Windscreen for a small wiper model, 50 a year. Rubber lips sweep from the frame's lower band onto the pane and back, wet or dry, so they must meet no step. Pupils look through it.

Datum: middle of the window's lower edge, front face of the frame.

- Frame: 2 mm sheet. The window is 160 × 101.5 mm with 1 mm corner radii. The frame continues 7.5 mm at the sides and 3.5 mm above.
- A bracket behind the frame begins 5 mm below the datum.
- A servo boss, 11.8 mm across, passes through the frame 41 mm left of and 8 mm below the datum. A smaller one, 5.6 mm across, sits 6 mm to its right.
- The servo's case starts 3.7 mm behind the front face, under those bosses.

The model is carried by its screen, so the pane should stiffen the frame.

Flush in front and bonded behind means a stepped edge. I take clear acrylic 3 mm thick. Its middle stands 2 mm forward and fills the window, while a 1 mm rim lies behind the frame. The step rules out plain laser cutting, so the pane is routed, with rebate, chamfer and outline in one set-up.

The middle is 159.6 × 101.1 mm. The 0.2 mm gap all round is filled with glue, and a 0.3 mm chamfer eases the wiped edge.

The rim is 170 × 109 mm and overlaps the frame by 5 mm at the sides, 4.5 mm below and 3 mm above. That bond lets the pane stiffen the frame, and the rim ends 0.5 mm above the bracket.

The servo's boss rises to 2.1 mm below the window and would hit the rim. A notch 26 mm wide and 3.2 mm high clears it by 0.8 mm. Its inner corners have a 2 mm radius for the cutter.

The model, in FreeCAD:

```python
"""Pane. z = 0 is the wiped face, y = 0 the rim's lower edge, 4.5 mm below the datum."""

import FreeCAD as App
import Part
from FreeCAD import Vector

BODY_W = 175
FRAME_H, FRAME_Z = 129.5, 58.5  # FRAME_Z: the frame's lower edge; it, SILL_Z and PANE_Z are heights above the table
SHEET_T = 2  # the frame's sheet
SIDE_BAR, TOP_BAR, SILL_Z = 7.5, 3.5, 83
SHEET_R = 1
EASE = 0.3
WINDOW_W, WINDOW_H = BODY_W - 2 * SIDE_BAR, FRAME_Z + FRAME_H - TOP_BAR - SILL_Z
PANE_W, PANE_H, PANE_T, PANE_Z = 170, 109, 3, 78.5  # its rim is rebated and bonded behind the frame, so that its face lies flush with the band
PANE_GAP = 0.2  # to the window's edge, filled with glue so that the lips run over it
PANE_NOTCH_W, PANE_NOTCH_H, PANE_NOTCH_R = 26, 3.2, 2  # clears the left servo
PIVOTS = ((-41, 75), (0, 69))
CASE_L = 22.5
CASE_W = 12
CASE_X = (CASE_L - CASE_W) / 2


def upright_edges(shape):
    return [e for e in shape.Edges if abs(e.Vertexes[0].Z - e.Vertexes[-1].Z) > EASE]


rim_t = PANE_T - SHEET_T
rim = Part.makeBox(PANE_W, PANE_H, rim_t, Vector(-PANE_W / 2, 0, -PANE_T))
notch_x = PIVOTS[0][0] + CASE_X - PANE_NOTCH_W / 2
rim = rim.cut(Part.makeBox(PANE_NOTCH_W, PANE_NOTCH_H, rim_t, Vector(notch_x, 0, -PANE_T)))
rim = rim.makeFillet(SHEET_R, [e for e in upright_edges(rim) if abs(e.CenterOfMass.y - PANE_NOTCH_H) > EASE])
rim = rim.makeFillet(PANE_NOTCH_R, [e for e in upright_edges(rim) if abs(e.CenterOfMass.y - PANE_NOTCH_H) < EASE])

# fills the window
face_w, face_h = WINDOW_W - 2 * PANE_GAP, WINDOW_H - 2 * PANE_GAP
face = Part.makeBox(face_w, face_h, SHEET_T, Vector(-face_w / 2, SILL_Z - PANE_Z + PANE_GAP, -SHEET_T))
face = face.makeFillet(SHEET_R, upright_edges(face))
face = face.makeChamfer(EASE, [e for e in face.Edges if abs(e.CenterOfMass.z) < 0.001])

result = rim.fuse(face).removeSplitter()
Part.show(result)
```
